- Ties the upper and lower halves of a drone's thin shell together from inside, along the tail.
- Both halves are ABS, 1.1 mm thick. Their edges meet at z = 0 with a 0.18 mm gap, and their walls lean inward by 3° above and below it.
- Outer outline at the joint, from the body's centre: a smooth curve through (268, 0), (265, ±42) and (253, ±80), which meets the straight flank of an arm stub near (245, ±94), in a corner rounded to a 3 mm radius. Each flank runs outward at 45°.
- The stubs' axes lie at ±30°. From 278 mm along them an arm root fills the stub.
- The joint carries little: a frame inside takes the flight loads. It must stay shut and tight under handling and vibration.
- 300 a year.

Two edges of 1.1 mm sheet give almost no area for glue, so the joint needs a lap behind it. I make the strip 12 mm high, which gives 6 mm on each half. Its outer face follows the shells' inner walls, with the 3° lean both ways, so the cement layer stays even.

It is 1 mm thick. That is thin enough to be pressed against the skin while the cement sets, which takes up small errors in the formed shells. ABS matches the shells, so one solvent cement bonds both.

The strip runs round the tail and a short way up each stub's flank, and ends 272 mm out along the arm's axis. That is 6 mm short of the root. At 300 a year a curved strip like this is printed; a mould wouldn't pay.

The part in FreeCAD (millimetres):

```python
"""Tail strip. The finished strip is turned 90 degrees about z: the tail, at +x in the shell's outline, faces +y. The joint stays at z = 0."""

import math
import FreeCAD as App
import Part
from FreeCAD import Vector

ARM_ANGLES = (30, 90, 150, 210, 270, 330)
BOND = 0.2
SKIN = 1.1
SKIN_DRAFT = 3
STUB_R, STUB_W, STUB_TAPER = 282, 70, 15
STUB_TRIM = 10  # formed this much longer, then cut open
SLAB_H, SLAB_BLEND = 30, 3
SHOULDER = [(-266, 0), (-261, 35), (-248, 75), (-228, 108), (-200, 138), (-163, 168), (-133, 191), (-106, 199), (-76, 194),
            (-30, 183), (15, 172), (72, 159), (134, 146), (192, 134), (228, 115), (253, 80), (265, 42), (268, 0)]
SHOULDER_Z = 52
STRIP_H, STRIP_T, STRIP_END = 12, 1, 272  # joining strips inside the seam, from stub to stub; they are pressed to the skin as the cement sets
Z = Vector(0, 0, 1)


def tan(degrees):
    return math.tan(math.radians(degrees))


def contour(half, z, inset=0):
    """A smooth closed outline through one half's points and their mirror image."""
    points = [Vector(x, y, z) for x, y in half] + [Vector(x, -y, z) for x, y in half[-2:0:-1]]
    around = zip(points[-1:] + points, points, points[1:] + points[:1])
    points = [p + (b - a).normalize().cross(Z) * inset for a, p, b in around]
    curve = Part.BSplineCurve()
    curve.interpolate(Points=points, PeriodicFlag=True, Parameters=[float(i) for i in range(len(points) + 1)])
    return Part.Wire([curve.toShape()])


def flank(angle, r, side):
    """A point in plan on the flank of a stub."""
    return App.Rotation(Z, angle).multVec(Vector(r, side * (STUB_W / 2 + (STUB_R - r) * tan(STUB_TAPER)), 0))


def stub(wall, foot):
    """The stub beside the tail, with its drafted flank towards the tail."""
    start = flank(ARM_ANGLES[0], 170, -1)
    along = flank(ARM_ANGLES[0], STUB_R + STUB_TRIM, -1) - start
    inward = Z.cross(along).normalize()
    points = [start + inward * (wall + z * tan(SKIN_DRAFT)) + Z * z for z in (foot, SLAB_H)]
    points += [start + inward * STUB_W + Z * z for z in (SLAB_H, foot)]
    return Part.Face(Part.makePolygon(points + points[:1])).extrude(along)


def hull(wall):
    """The tail end of the shell: two stubs with the shoulder's outline rising through them, blended where they meet; wall gives the inner face."""
    rings = [contour(SHOULDER, z, wall + z * tan(SKIN_DRAFT)) for z in (-10, SHOULDER_Z)]
    tower = Part.makeLoft(rings, True, True)
    arm = stub(wall, -5)
    body = tower.multiFuse([arm, arm.mirror(Vector(), Vector(0, 1, 0))])
    body = body.common(Part.makeBox(300, 600, STRIP_H, Vector(0, -300, 0)))
    # the two upright edges between the shoulder and the flanks
    blend = [e for e in body.Edges
             if e.BoundBox.ZLength > 1 and e.CenterOfMass.x > 200 and abs(e.CenterOfMass.y) < 110]
    return body.makeFillet(SLAB_BLEND + wall, blend)


# The upper half of the strip, on the glue line inside the skin
band = hull(SKIN + BOND / 2).cut(hull(SKIN + BOND / 2 + STRIP_T))
band = band.rotated(Vector(), Z, 90)

end = App.Rotation(Z, ARM_ANGLES[0]).multVec(Vector(0, STRIP_END, 0))
reach = STRIP_END / math.cos(math.radians(ARM_ANGLES[0]))
sector = Part.Face(Part.makePolygon([Vector(), Vector(-end.x, end.y, 0), Vector(0, reach, 0), Vector(end.x, end.y, 0), Vector()]))
strip = band.common(sector.extrude(Vector(0, 0, STRIP_H / 2)))
strip = strip.fuse(strip.mirror(Vector(), Z)).removeSplitter()

result = strip
Part.show(result)
```
